- Carries the sliding end stop of a robot's swivel axis. The turret's dog pushes a slider along until the slider meets one end of this part.
- Datum: a point on the pocket's floor in the base, midway along the pocket; x points to the swivel axis 314 mm away, y along the pocket, z up.
- Pocket: 300.2 mm long in y, between cast iron buttresses 19 mm high that can take the blow.
- Slider: 25 mm long in y, x from -25.5 to 24, top at z = 77. It rides on a 12 mm rod at x = 0, z = 29, and must move at least 111 mm each way.
- The dog sweeps through above z = 46: keep clear forward of x = 5 at the ends and of x = -20 in the middle.
- Worst blow: about 100 kN along y, at x = 9, z = 61.
- Dusty weld shop. 800 a year.

The slider needs 2 × 111 + 25 = 247 mm between the end posts, and I give it 252. In the 300 mm length that leaves posts 24 mm thick, backed by the buttresses. The pocket takes the blow, so five M10 screws only hold the part down. Their heads are sunk in the 16 mm bed, under the slider.

The blow lands well above the buttresses and tries to tip a post outward. A 12 mm back wall, 77 mm high, therefore ties both posts together. In front of x = 0 the posts stop at 41 mm, so the dog passes 5 mm above them.

I mill it in one piece from 42CrMo4 and blacken it; a weld would sit in the corner that works hardest. Round reliefs of 20 mm in the inner corners let the square slider bear flat on the post. One post is threaded for the rod and the other is drilled clear. The posts' strength under 100 kN is to be proved by test.

The part in CadQuery (millimetres):

```python
"""Stop housing."""

import cadquery as cq

# across: x, along: y, up: z
BACK, WALL, POST, FRONT = -38, -26, 0, 21
LENGTH, HEIGHT, BED, GAP, ROD, TOP = 300, 41, 16, 252, 29, 77
END = (LENGTH - GAP) / 2

RELIEF_D = 20
STOP_RELIEFS = [(WALL + 8, side * (GAP / 2 - 5)) for side in (-1, 1)]  # clear the corners for the slider

BOLT_CLEAR, BOLT_SINK, BOLT_GRIP = 11, 17.5, 5  # M10
STOP_BOLTS = [(0, y) for y in range(-100, 101, 50)]

ROD_THREAD, ROD_CLEAR = 12, 13.5  # M12

# low body with the taller post along its back
housing = (
    cq.Workplane("XZ")
    .polyline([(BACK, 0), (FRONT, 0), (FRONT, HEIGHT), (POST, HEIGHT), (POST, TOP), (BACK, TOP)])
    .close()
    .extrude(LENGTH / 2, both=True)
)

# slider pocket, open to the front and top
pocket = cq.Workplane("XY", origin=(WALL, 0, BED)).box(
    FRONT + 20 - WALL, GAP, TOP - BED, centered=(False, True, False)
)
housing = housing.cut(pocket)

housing = (
    housing
    # corner reliefs
    .copyWorkplane(cq.Workplane("XY", origin=(0, 0, BED)))
    .pushPoints(STOP_RELIEFS)
    .circle(RELIEF_D / 2)
    .cutBlind(TOP - BED)
    # bolts with their heads sunk in the bed
    .copyWorkplane(cq.Workplane("XY", origin=(0, 0, BED)))
    .pushPoints(STOP_BOLTS)
    .cboreHole(BOLT_CLEAR, BOLT_SINK, BED - BOLT_GRIP)
    # clearance hole for the rod in one end, its thread in the other
    .copyWorkplane(cq.Workplane("XZ", origin=(0, -GAP / 2, ROD)))
    .circle(ROD_CLEAR / 2)
    .cutBlind(END)
    .copyWorkplane(cq.Workplane("XZ", origin=(0, GAP / 2, ROD)))
    .circle(ROD_THREAD / 2)
    .cutBlind(-END)
)

result = housing
```
